- One pin to serve nine joints in the linkage of a vacuum circuit breaker.
- Usual joint: two side plates with 12 holes, 17 apart inside. Each is 4.76 thick, but may be rolled 0.25 under to 0.75 over.
- Three of the joints carry turning blocks instead, with outer faces 27.8 apart.
- Damper joint: a needle bearing, 12 x 16 x 10, without an inner ring, runs on the middle of the pin. It brings 5.8 kN at each opening.
- Drive joint: 5.8 kN from an arm 15.9 wide, between two links with centres 21.5 apart.
- Spring joint: a hook of 6 wire pulls with 780 N.
- Pins go in from the side once their neighbours are in place, and must come out again for service.
- Life 10,000 operations, indoors, -5 °C and up.
- Quantity: 9,000 a year.

The damper joint decides the material. Needles run straight on this pin, and would dent a soft one, so it is turned from 16MnCr5, case-hardened and ground. The other eight joints get the same pin, which saves sorting.

Ground to 12 h6, it turns freely in holes finished to 12.06. The 5.8 kN spread over 10 of needles, between plates 21.8 apart at their middles, bends it with 5,800 × (21.8/4 - 10/8) = 24 N m. On that diameter this is 144 MPa.

The needles set that diameter. Without an inner ring they need a track of 12 h6, 11.989 to 12.000; at 11.94, with the play taken off the pin, it would be some 0.05 too thin, and too few of them would share the 5.8 kN. So the play lies in the holes: the designers of the neighbouring pieces are asked to finish every plain hole that the pin passes through from 12 to 12.06, side plates included, so that it still goes in and out by hand.

A groove near each end, 10 across and 1.25 wide, takes a snap-on clip, so the pin goes in from either side and needs no head. The grooves' inner edges are 28.2 apart. Side plates at their thickest measure 28.0 over all and the blocks 27.8, so nothing is pinched. Beyond each groove 3 of full diameter backs the clip, with a 0.8 chamfer to lead the pin in.

The part in OpenSCAD (millimetres):

```openscad
// Lever pin.

$fn = 96;

PLATE = 4.76;
LEAD_IN = 0.8;
ROLLED_PLAY = 0.9;  // end play where plate is left as rolled, 0.25 under to 0.75 over its size
PIN = 12;
CLIP_GROOVE = 10;
CLIP_T = 1.2;
CLIP_SLOT = 1.25;
FORK = 17;

grip = FORK / 2 + PLATE + ROLLED_PLAY + CLIP_T - CLIP_SLOT;  // from the middle of a fork to its clips' grooves
groove = grip + CLIP_SLOT;
d = PIN;  // ground h6, as the needles' track; the play lies in the holes
end = groove + 3;

// Upper half of the section (radius, height), from the middle land to the axis
half = [
    [d / 2, grip],
    [CLIP_GROOVE / 2, grip],
    [CLIP_GROOVE / 2, groove],
    [d / 2, groove],
    [d / 2, end - LEAD_IN],
    [d / 2 - LEAD_IN, end],
    [0, end]
];

rotate_extrude()
    polygon(concat(
        half,
        [for (i = [len(half) - 1 : -1 : 0]) [half[i][0], -half[i][1]]]
    ));
```
